A floor robot sees furniture by infrared, through the front of its round bumper. This part closes the bumper there and lets the light through.

Heights are from the floor, radii and angles from the robot's centre and straight ahead.

- Six sensors look out at ±11°, ±38° and ±63°, between heights 41.5 and 47.5.
- The bumper has a rebate with its floor at radius 143.4, from 39.9 to 50.1 high and out to ±79.1°.
- Behind the rebate are slots from 42 to 48 high. The two end slots run from x = ±104 to ±78°; the part may reach through them as far as radius 138.
- The bumper's own face is at radius 144.7. The part may stand up to 1 mm proud.
- The bumper is black ABS, and the part is welded to it.
- It meets furniture at 0.25 m/s with a 2 kg robot behind it.
- 50,000 a year.

One strip covers all six sensors, so there is one piece to fit and no joint in a beam. PC takes the knocks and can be tinted dark red while it still passes infrared. It is injection moulded.

The strip is a curved band 10 high that spans ±79°, which leaves 0.1 mm above and below and 0.1° at each end of the rebate. It is 1.8 thick at height 43 and thins to 1.6 at both edges. This taper is the draft: the mould parts at that height and opens straight up and down, so the long curve needs no slide.

Near each end a shelf 1.2 thick reaches inward through the end slot, from 69° to 77.7°. It was meant to locate the band lengthwise during welding, but it stops 0.3° (0.7 mm) short of the slot's end, and the band's own ends meet the rebate's after 0.1° (0.25 mm). So the rebate locates the band and the shelves do nothing: leave them off before the mould is made. The shelves lie at the parting height, where they release freely. The outer face is at radius 145.1 to 145.2, about 0.5 proud of the bumper.

The part in CadQuery (millimetres):

```python
"""Bumper window."""

import math
import cadquery as cq

WINDOW_Z, WINDOW_ANGLE, WINDOW_R = (40, 50), 79, 143.4


def polar(radius, angle):
    """A place at that angle from straight ahead, towards the left."""
    return radius * math.sin(math.radians(angle)), -radius * math.cos(math.radians(angle))


def window_sector(angle):
    return (
        cq.Workplane("XY")
        .workplane(offset=z0)
        .polyline([(0, 0), polar(220, angle), (220, -220), (-220, -220), polar(220, -angle)])
        .close()
        .extrude(z1 - z0)
    )


z0, z1 = WINDOW_Z
shelf = z0 + 2.4

window = (
    cq.Workplane("XZ")
    .polyline([(WINDOW_R + 0.1, z0), (WINDOW_R + 1.7, z0), (WINDOW_R + 1.8, shelf + 0.6), (WINDOW_R + 1.7, z1), (WINDOW_R + 0.1, z1), (WINDOW_R, shelf + 0.6)])
    .close()
    .revolve(360, (0, 0, 0), (0, 1, 0))
    .intersect(window_sector(WINDOW_ANGLE))
)

# shelves that reach into the end slots
shelves = (
    cq.Workplane("XY")
    .workplane(offset=shelf)
    .circle(WINDOW_R + 0.8)
    .circle(138.8)
    .extrude(1.2)
    .intersect(window_sector(WINDOW_ANGLE - 1.3))
    .cut(window_sector(69))
)

result = window.union(shelves)
```
